A drawer needs a body that is also the lamp's light box; 1,500 a year. Datum: underside, front face, centre plane.

- Slides: faces 253 mm apart, M4 at z 18, y 63.5, 171.5, 246.5.
- LED board 230 x 216, underside at z 5: M3 at x 0, ±110; y 60.5, 115.5, 211.5, 266.5. It gives off up to 30 W through soft pads 4 mm thick, which want a quarter of squeeze.
- Diffuser above, underside at z 63. UV-B must reach it and not escape sideways.
- Cover over the top: M4 at the sides, z 46, y 70.5 and 276.5. It dips to z 49 at both sides, y 106 to 245.
- Front panel: 3.5 mm screws at x ±100, z 16 and 48.
- Rear face at y 304.5: M4 catch plate at x 0, z 20; flat cable with plugs up to 22 x 8 at x 100, z 14.
- Floor: M4 studs for the earth lead at x 60, y 283.5, and for the flat cable's clamp at x 87, y 279.5.

Load: 3 kg in all, plus 20 N from a hand.

Light and heat choose the metal. Bare aluminium reflects UV-B and spreads 30 W over the floor; painted steel would do both badly. So the pan is 2 mm 5052-H32, which bends well, laser-cut and folded up on four sides. Its inside is masked from the black powder coat.

The floor's top is at z 2, so the board's pads have 3 mm: 4 mm squeezed by a quarter.

The side walls are 63 mm high and reach the diffuser's level; front and rear are 61 mm. Both sides are cut down to 48 mm over 146 mm of length, where the cover dips for fingers.

Above the bends the walls meet with narrow gaps at the corners. Silicone closes these and the bend openings against UV, which avoids welding thin bright sheet.

Clinch nuts take the slides, cover and catch plate, since the inside is full by then. The hand and the weight, about 50 N, are shared by six slide screws.

The model, in CadQuery:

```python
"""Drawer pan, drawn where it sits in the shut imager: the brief's datum is at y 28.5, z 42."""

import cadquery as cq

WALL = 3
THROAT_Y = 36
GASKET_T = 6
SEAL_RIB = (1.2, 3)
SQUEEZE = 1.5
SHEET = 2
BEND = 2
RELIEF = 2
PAN_X = 126.5
FIELD_Y = 192
PAN_FRONT, PAN_REAR, PAN_Z, PAN_TOP = THROAT_Y - GASKET_T + SQUEEZE - SEAL_RIB[1], 333, 42, 105
NOTCH_Y = 204
NOTCH_L = 116
NOTCH_Z = 94
SLIDE_Y = 77
SLIDE_Z = 60
INNER_HOLES = (15, 123, 198)
CATCH_AT = (0, 62)
STANDOFF_D = 4.2
LED_HOLES = [(x, y) for x in (-110, 0, 110) for y in (-103, -48, 48, 103)]
PAN_EARTH_AT = (60, 312)
RIBBON_X = 100
RIBBON_Z = 56
RIBBON_WINDOW = (24, 10)
PAN_CLAMP_Y = 308
CLAMP_REACH = 13

PAN_CORNERS = [cq.Vector(x, y, PAN_Z) for x, y in ((-PAN_X, PAN_FRONT), (PAN_X, PAN_FRONT), (PAN_X, PAN_REAR), (-PAN_X, PAN_REAR))]
SLIDE_POINTS, DECK_POINTS = [(SLIDE_Y + y, SLIDE_Z) for y in INNER_HOLES], [(99, 88), (305, 88)]
PAN_POINTS = [(side * x, z) for side in (1, -1) for x, z in ((100, 58), (100, 90))]
PAN_STUDS = [PAN_EARTH_AT, (RIBBON_X - CLAMP_REACH, PAN_CLAMP_Y)]
CLINCH = {3: (4.2, 6.3, 1.5), 4: (5.4, 7.9, 2)}


def flange(plane, height, length):
    """Bent leg of a flange, centred on the plane; its origin is the outer corner of the bend."""
    inset = SHEET + BEND
    deep = inset + RELIEF
    return (
        cq.Workplane(plane)
        .moveTo(-deep, 0)
        .lineTo(-inset, 0)
        .tangentArcPoint((0, inset), relative=False)
        .lineTo(0, height)
        .lineTo(-SHEET, height)
        .lineTo(-SHEET, inset)
        .tangentArcPoint((-inset, SHEET), relative=False)
        .lineTo(-deep, SHEET)
        .close()
        .extrude(length / 2, both=True)
    )


def make_pan():
    """Its bright inside throws the LEDs' light up to the window, and its floor spreads their heat."""
    inset = SHEET + BEND
    pan = (
        cq.Workplane("XY", origin=(0, (PAN_FRONT + PAN_REAR) / 2, PAN_Z))
        .rect(2 * (PAN_X - inset), PAN_REAR - PAN_FRONT - 2 * inset)
        .extrude(SHEET)
    )
    for a, b, top in zip(PAN_CORNERS, PAN_CORNERS[1:] + PAN_CORNERS[:1], (PAN_TOP - 2, PAN_TOP) * 2):
        length, height = (b - a).Length, top - PAN_Z
        along, middle = (b - a).normalized(), (a + b) * 0.5
        out = along.cross(cq.Vector(0, 0, 1))
        pan = pan.union(flange(cq.Plane(middle, out, along * -1), height, length - 2 * (inset + 1)))
        # above the bends the walls meet
        low = inset + RELIEF
        wall = (
            cq.Workplane(cq.Plane(middle, along, out))
            .center(0, (low + height) / 2)
            .rect(length - 2 * (SHEET + 0.2), height - low)
            .extrude(-SHEET)
        )
        pan = pan.union(wall)

    notch = (
        cq.Workplane("XY", origin=(0, NOTCH_Y, NOTCH_Z - WALL - 1 + 20))
        .box(2 * PAN_X + 2, NOTCH_L + 30, 40)
        .edges("|X")
        .fillet(4)
    )
    side_nuts = (
        cq.Workplane("YZ")
        .pushPoints(SLIDE_POINTS + DECK_POINTS)
        .circle(CLINCH[4][0] / 2)
        .extrude(PAN_X + 1, both=True)
    )
    catch_nut = (
        cq.Workplane("XZ", origin=(0, PAN_REAR + 1, 0))
        .pushPoints([CATCH_AT])
        .circle(CLINCH[4][0] / 2)
        .extrude(SHEET + 2)
    )
    front_screws = (
        cq.Workplane("XZ", origin=(0, PAN_FRONT + SHEET + 1, 0))
        .pushPoints(PAN_POINTS)
        .circle(4 / 2)
        .extrude(SHEET + 2)
    )
    studs = (
        cq.Workplane("XY", origin=(0, 0, PAN_Z - 1))
        .pushPoints(PAN_STUDS)
        .circle(4 / 2)
        .extrude(SHEET + 2)
    )
    led_posts = (
        cq.Workplane("XY", origin=(0, FIELD_Y, PAN_Z - 1))
        .pushPoints(LED_HOLES)
        .circle(STANDOFF_D / 2)
        .extrude(SHEET + 2)
    )
    ribbon_window = (
        cq.Workplane("XY", origin=(RIBBON_X, PAN_REAR - SHEET / 2, RIBBON_Z))
        .box(RIBBON_WINDOW[0], 2 * SHEET, RIBBON_WINDOW[1])
        .edges("|Y")
        .fillet(2)
    )
    return (
        pan.cut(notch)
        .cut(side_nuts)
        .cut(catch_nut)
        .cut(front_screws)
        .cut(studs)
        .cut(led_posts)
        .cut(ribbon_window)
    )


result = make_pan()
```
